- Bottom of a turbo pump: holds stators, lower bearing and housing, and seals the vacuum.
- Datum: axis and housing joint, z up (mm); angles anticlockwise from above.
- Housing: bore 71, foot 100, M5 on diameter 88 at 45°.
- Inner stator: diameter 48.08, bottom at −2, brings 20 W of motor heat. Outer stator: bottom at 4, kept from turning by a 2 mm pin at radius 32.6, 90°.
- Rotating sleeve: radii 26.5 to 28, from z = 7. Vent gas enters under it, away from the oil.
- Shaft 8; bearing 16 × 5, z = −25 to −20, floating in 1.5 mm rubber rings above an M24 × 1 bush.
- Shelf at −42: M5 on 70 × 44. Oil cover: M4 on diameter 41, O-ring 26 × 2.
- At z = −11.5: motor socket at 0° (body 9.8, two M3 side by side, 23 apart), with leads passing the shaft; vent valve G 1/8 at 180°; outlet G 1/4 at 270°.
- 150 N sideways, 172 above the shelf.
- 300 a year.

Bearing, stators and housing must share one axis, so the base is turned, 100 mm in diameter and 42 mm high below the joint. Ports and the flat for the socket are milled. Aluminium 6061-T6 carries the motor's 20 W to the outside; left bare and washed, it suits vacuum.

The inner stator is shrunk into a 48 mm bore, 0.08 mm tight, which holds it and passes the heat. A spigot of 70.92 mm centres the housing.

The bearing's bore is 16.2 mm, so 0.1 mm all round keeps metal from metal. Its groove leaves 1.15 mm for the 1.5 mm ring, a squeeze of 23 %.

A 3 mm vent hole rises at radius 26.8, under the sleeve, with 1.3 mm of metal to the stator's bore. In the cavity a 15 mm high collar round the shaft keeps the motor's leads off it and the oil in.

A pull to front or rear loads two shelf screws with 150 × 172/(2 × 44) = 293 N each, so their threads are 10 mm deep.

The model, in CadQuery:

```python
"""Pump base."""

import cadquery as cq

BASE_PITCH = (70, 44)
C, RIM_C = 0.3, 0.5  # edge breaks
STACK_R = 35.46
BASE_R = 50
BASE_Z = -42
SPIGOT = 4
BOLT_R = 44
GLAND = 1.5
PORT_Z, PORT_X, PORT_FACE, PORT_BORE, PORT_DEPTH = -11.5, 48.5, 21, 8, 11
G14, G18 = 13.16, 9.73  # ISO 228 pipe threads
VENT_BORE, VENT_R, VENT_D = 3.5, 26.8, 3  # vent gas enters between the two drag stages
SOCKET_X = 47
SOCKET_BORE = 10
SOCKET_PITCH = 23
CAVITY_R, CAVITY_Z, SHROUD_R = 23, -17, (4.5, 7)  # the shroud keeps the motor's leads off the shaft and the oil in the bearing
COLUMN_R = 24
COLUMN_Z = -2
FLOAT, CUSHION = 0.1, 1.2  # the ball bearing floats in three rubber rings
BEARING_Z = -25
BUSH_Z = -33
COVER_BOLT_R = 20.5
BUSH_TOP = BEARING_Z - FLOAT
THREAD = {3: (0.5, 2.5), 4: (0.7, 3.3), 5: (0.8, 4.2), G18: (0.907, 8.8), G14: (1.337, 11.8)}


def holes(places, d, depth):
    return places.circle(d / 2).extrude(-depth)


def tapped(places, d, depth):
    pitch, core = THREAD[d]
    return holes(places, d, depth).union(holes(places, core, depth + 3 * pitch))


TOP = cq.Workplane("XY")
SPIGOT_TOP = cq.Workplane("XY", origin=(0, 0, SPIGOT))
BOTTOM = cq.Workplane("YX", origin=(0, 0, BASE_Z))  # faces down, local x along y
HOUSING_BOLTS = TOP.polarArray(BOLT_R, 45, 360, 4)
BASE_BOLTS = BOTTOM.rarray(BASE_PITCH[1], BASE_PITCH[0], 2, 2)
STATOR_PIN, VENT_HOLE = SPIGOT_TOP.pushPoints([(0, 32.6)]), SPIGOT_TOP.pushPoints([(-VENT_R, 0)])
COVER_BOLTS = BOTTOM.polarArray(COVER_BOLT_R, 45, 360, 4)
OUTLET = cq.Workplane("XZ", origin=(0, -PORT_X, PORT_Z))
VENT = cq.Workplane("ZY", origin=(-PORT_X, 0, PORT_Z))
SOCKET = cq.Workplane("YZ", origin=(SOCKET_X, 0, PORT_Z))
SOCKET_SCREWS = SOCKET.pushPoints([(-SOCKET_PITCH / 2, 0), (SOCKET_PITCH / 2, 0)])
PUMP_BASE = [
    (COLUMN_R + RIM_C, SPIGOT), (COLUMN_R, SPIGOT - RIM_C), (COLUMN_R, COLUMN_Z),
    (CAVITY_R, COLUMN_Z), (CAVITY_R, CAVITY_Z), (SHROUD_R[1], CAVITY_Z), (SHROUD_R[1], COLUMN_Z),
    (SHROUD_R[0], COLUMN_Z), (SHROUD_R[0], BEARING_Z + 5 + CUSHION),
    (8 + FLOAT, BEARING_Z + 5 + CUSHION), (8 + FLOAT, BEARING_Z + 2.2),
    (9.15, BEARING_Z + 2.2), (9.15, BUSH_TOP), (12.3, BUSH_TOP), (12.3, BUSH_TOP - 2),
    (12, BUSH_TOP - 2), (12, BUSH_Z), (13, BUSH_Z),
    (13, BASE_Z + GLAND + C), (13 + C, BASE_Z + GLAND), (16, BASE_Z + GLAND), (16, BASE_Z),
    (BASE_R - RIM_C, BASE_Z), (BASE_R, BASE_Z + RIM_C), (BASE_R, -RIM_C), (BASE_R - RIM_C, 0),
    (STACK_R, 0), (STACK_R, SPIGOT - RIM_C), (STACK_R - RIM_C, SPIGOT),
]

part = cq.Workplane("XZ").polyline(PUMP_BASE).close().revolve(360, (0, 0), (0, 1))
part = (
    part.cut(tapped(HOUSING_BOLTS, 5, 10))
    .cut(tapped(BASE_BOLTS, 5, 10))
    .cut(tapped(COVER_BOLTS, 4, 9))
    .cut(holes(STATOR_PIN, 1.98, 5))
)
for port, thread in ((OUTLET, G14), (VENT, G18)):
    part = part.cut(tapped(port, thread, PORT_DEPTH)).cut(port.circle(PORT_FACE / 2).extrude(5))
part = (
    part.cut(holes(OUTLET, PORT_BORE, PORT_X - CAVITY_R + 2))
    .cut(holes(VENT, VENT_BORE, PORT_X - VENT_R + VENT_D / 2))
    .cut(holes(VENT_HOLE, VENT_D, SPIGOT - PORT_Z))
    .cut(SOCKET.rect(BASE_R, 2 * BASE_R).extrude(5))
    .cut(holes(SOCKET, SOCKET_BORE, SOCKET_X - CAVITY_R + 2))
    .cut(tapped(SOCKET_SCREWS, 3, 7))
)

result = part
```
